Inside an outdoor floodlight, two leads of 2 mm diameter pass from the driver chamber to the light chamber through a drilled 8 mm hole in a cast aluminium wall. The hole is square to the wall's face in the light chamber, but the face in the driver chamber leans by 8.5°, so the hole is 8.0 mm long on its short side and 9.2 mm on its long side. This part protects the leads from the hole's edges and must also let air pass, because one breather serves both chambers; it has to stay put without tools or glue, at up to 85 °C, and 20,000 are needed a year.

The part guards and vents; it does not seal round the leads. I mould it in silicone, which stays soft at 85 °C and can be squeezed through the hole by hand.

The bore is 5 mm as moulded. Silicone hardly changes its volume, so in the hole, where the stem is squeezed from 8.5 to 8 mm, the bore closes to about √(8² − 8.5² + 5²) = 4.1 mm if the stem does not lengthen. The two leads, 4 mm side by side, still pass. The area is then 13.2 mm² and the leads fill 6.3 mm², so about 7 mm² stays open for air, enough for the slow breathing as the lamp warms and cools.

The stem is 8.5 mm across in the 8 mm hole, so it grips, and at 9.4 mm it is just longer than the hole's long side, so that the barb can open all round. A 10.2 mm head, 1.5 mm high, rests on one side. On the other, a barb 9.7 mm across springs out behind the wall, and its taper over 2 mm leads it through. The bore lets the barb fold inward, both in the hole and when it is stripped from the compression mould.

The part in CadQuery (millimetres):

```python
"""Grommet. Guards the LED leads between the chambers, and lets air through so that one breather serves both."""

import cadquery as cq

WIRE_D = 8

stem, wall = WIRE_D / 2 + 0.25, 9.4
grommet = (
    cq.Workplane("XZ")
    .polyline([(2.5, 1.5), (5.1, 1.5), (5.1, 0), (stem, 0), (stem, -wall), (stem + 0.6, -wall), (stem - 0.6, -wall - 2), (2.5, -wall - 2)])
    .close()
    .revolve(360, (0, 0, 0), (0, 1, 0))
)

result = grommet
```
